Keep grit and spray out of a belt that runs in a pocket in a steel suspension arm. The datum is the reducer's axis, in the arm's flat inner face, with X toward the motor.

The pocket is 60 mm wide with round ends, and runs from X = -30 to X = 140. The motor's mounting plate already covers it from X = 67 on, and slides 1.5 mm either way when the belt is tensioned. Round the pocket the arm offers a solid flat face, at least 58 mm from the axis on the three free sides. Pulley and shaft end 6 mm below that face.

The cover must come off to inspect the belt without disturbing its tension. It carries nothing but its own weight, on an arm that jolts over floor joints. 120 a year.

As nothing stands out of the pocket, the cover can be flat: 2 mm galvanised sheet, laser-cut, with no folds and no paint.

It reaches from X = -50 to X = 64 and 50 mm to each side, so it overlaps the pocket by 20 mm on the three free sides and stays on the arm's face. The end away from the motor is rounded to follow the arm.

At X = 64 it stops 3 mm short of the motor's plate. When that plate slides fully toward it, 1.5 mm remain, so tensioning never means loosening the cover. The narrow gap stays open, which I accept against grit and spray but not against a water jet.

Three M4 screws hold it, one beyond the round end and two at the corners next to the motor. They lie on the solid face, 11 mm outside the pocket's edge.

The part in CadQuery (millimetres):

```python
"""Belt cover."""

import cadquery as cq

CLEAR = {3: 3.4, 4: 4.5, 5: 5.5, 6: 6.6, 8: 9, 10: 11, 12: 13.5, 16: 17.5}
MOTOR_X = 110
MOTOR_PLATE = (80, 124, 10)
BELT_TAKE_UP = 3
COVER_T, COVER_R, COVER_HOLES = 2, 50, [(-41, 0), (50, 41), (50, -41)]

end = MOTOR_X - MOTOR_PLATE[0] / 2 - 3 - BELT_TAKE_UP
cover = (
    cq.Workplane("XY", origin=(-COVER_R, 0, 0))
    .box(end + COVER_R, 2 * COVER_R, COVER_T, centered=(False, True, False))
    .edges("|Z and <X")
    .fillet(COVER_R - 1)
    .edges("|Z and >X")
    .fillet(4)
    .faces(">Z")
    .workplane(origin=(0, 0, 0))
    .pushPoints(COVER_HOLES)
    .hole(CLEAR[4])
)

result = cover
```
